A walker's hand brake presses a shoe on the rear tyre. The shoe is guided by the frame's leg, which points at the wheel's axle.

Sizes along the leg are from the axle; sizes outboard are from the leg's axis.
- Leg: flat oval, 48 × 30 mm, the 30 across the walker.
- Tyre: radius 75, from 34 to 66 mm outboard. Gap at rest 2 mm; the tyre may wear by 8.
- Screw heads on the leg end at 72 mm; another begins at 147.
- The brake wire runs parallel to the leg, 23 mm outboard, and is anchored at 55 mm. Its sheath ends in an M6 × 1 adjuster on the shoe and pushes with 250 N.
- A return spring round the wire, 6.5 mm outside, is 61 mm long at rest and starts at 55.
- Wet and grit. Left and right should share one part; 4,000 a year.

The sheath pushes at 23 mm and the tyre's crown answers at 50 mm outboard, so 250 N tilts the shoe with nearly 7 N m. A sleeve 52 mm long takes this on the leg with about 130 N at each end.

The sleeve starts 8 mm behind the braking face. That gives 13 mm of travel before it meets the screw heads: 2 for the gap, 8 for wear and 3 spare. Its bore clears the leg by 0.4 mm a side at the top and 0.9 at the wheel end, which gives draft and room for grit.

A horn reaches 60 mm outboard. It is hollow, with 2.6 mm walls, and a rib runs along the middle, where the round tyre touches first. Its draft leaves it 2.1 mm thick at the braking face and up to 2.9 mm at its root. A 7.8 mm bore takes the spring, with its seat 39 mm in.

Glass-filled nylon is stiff, slides on the leg and doesn't rust. Moulding along the leg forms sleeve, horn and bores in one piece; only the M6 thread is cut later. The shoe is symmetrical, so it fits either side.

CAD program (CadQuery, mm):

```python
"""Brake shoe. A sleeve that slides down the leg until its horn meets the tyre; x outward from the leg's axis, z up the leg from the braking face, which at rest is 77 from the wheel's axle."""

import math
import cadquery as cq

LEG_H, LEG_W = 48, 30
SHOE_L = 60
SHOE_WALL = 3
SHOE_REACH = 60
WIRE_OUT = 23
SHOE_SEAT = 39
SHOE_STEP = 8  # the sleeve stands back from its horn, and so has 13 of travel to the mount screws: 8 of it for the tyre's wear


def tan(a):
    return math.tan(math.radians(a))


def oblong(length, width, radius, grow=0.0):
    """A rounded rectangle, moved out by grow."""
    return cq.Sketch().rect(length + 2 * grow, width + 2 * grow).vertices().fillet(radius + grow)


def shoe_horn(grow=0.0):
    """The horn's outline, moved out by grow."""
    slope = (21 - 7) / (SHOE_REACH - 6)
    back, front = 6 - grow, SHOE_REACH + grow
    y_back, y_front = (21 - slope * (x - 6) + grow * math.hypot(1, slope) for x in (back, front))
    points = [(back, -y_back), (front, -y_front), (front, y_front), (back, y_back), (back, -y_back)]
    return cq.Sketch().polygon(points).vertices(">X").fillet(4 + grow)


def shoe_outside(grow=0.0):
    return oblong(LEG_W + 2 * SHOE_WALL + 1, LEG_H + 2 * SHOE_WALL + 1, LEG_W / 2 + SHOE_WALL + 0.4, grow)


def block(outline, *levels):
    """The solid through an outline at each level (z, grow)."""
    sections = [outline(grow).moved(cq.Location(cq.Vector(0, 0, z))) for z, grow in levels]
    return cq.Workplane("XY").placeSketch(*sections).loft(ruled=True)


def boss(x, y, z0, z1, d, draft=1.0):
    """A round boss or core pin, d across at z0 and drafted toward z1."""
    length = abs(z1 - z0)
    return cq.Workplane(
        obj=cq.Solid.makeCone(d / 2, d / 2 - length * tan(draft), length, cq.Vector(x, y, z0), cq.Vector(0, 0, z1 - z0))
    )


def side_profile(points):
    """A prism across the whole shoe from points (x, z)."""
    return cq.Workplane("XZ", origin=(0, LEG_H, 0)).polyline(points).close().extrude(2 * LEG_H)


def shoe_slope(drop):
    """The space under the horn's sloping back."""
    low, high = -2, SHOE_L + 2
    x_low, x_high = (SHOE_REACH + 1.05 * (11 - drop - z) for z in (low, high))
    return side_profile([(0, low), (x_low, low), (x_high, high), (0, high)])


def shoe_bore(grow=0.0):
    return oblong(LEG_W + 0.8, LEG_H + 0.8, LEG_W / 2 + 0.35, grow)


def shoe_hollow():
    inside = block(shoe_horn, (-1, -2.6), (SHOE_L - 10, -2.6 - (SHOE_L - 9) * tan(1))).intersect(shoe_slope(3.6))
    top = 3.4 / 2
    bottom = top - (SHOE_L + 1) * tan(0.6)
    pad = (
        cq.Workplane("YZ", origin=(WIRE_OUT, 0, 0))
        .polyline([(-bottom, -1), (bottom, -1), (top, SHOE_L), (-top, SHOE_L)])
        .close()
        .extrude(SHOE_REACH)
    )
    sleeve = block(shoe_outside, (-1, 0.05), (SHOE_L, 0.05 + (SHOE_L + 1) * tan(0.6)))
    return inside.cut(pad).cut(sleeve).cut(boss(WIRE_OUT, 0, -1, SHOE_L, 12.5, -0.6))


def shoe_step():
    return (
        side_profile([(-2 * LEG_W, -1), (17, -1), (6, SHOE_STEP), (-2 * LEG_W, SHOE_STEP)])
        .edges(cq.selectors.NearestToPointSelector((6, 0, SHOE_STEP)))
        .fillet(4)
    )


piece = (
    block(shoe_horn, (0, 0), (SHOE_L, -SHOE_L * tan(1)))
    .intersect(shoe_slope(0))
    .union(block(shoe_outside, (0, 0), (SHOE_L, -SHOE_L * tan(0.6))))
    .union(boss(WIRE_OUT, 0, 0, SHOE_L, 12.4, 0.6))
    .cut(shoe_hollow())
    .cut(shoe_step())
    .cut(block(shoe_bore, (-1, 0.6), (SHOE_L + 1, 0)))
    .cut(boss(WIRE_OUT, 0, -1, SHOE_SEAT, 7.8, 0.55))
    .cut(boss(WIRE_OUT, 0, SHOE_L, SHOE_SEAT + 3, 5, 0.55))
)

# Holes from rows (d, depth)
wire_top = cq.Workplane("XY", origin=(WIRE_OUT, 0, SHOE_L))
for d, depth in ((2.5, SHOE_L - SHOE_SEAT), (6, 12), (5, 17)):
    piece = piece.cut(wire_top.circle(d / 2).extrude(-depth))

result = piece
```
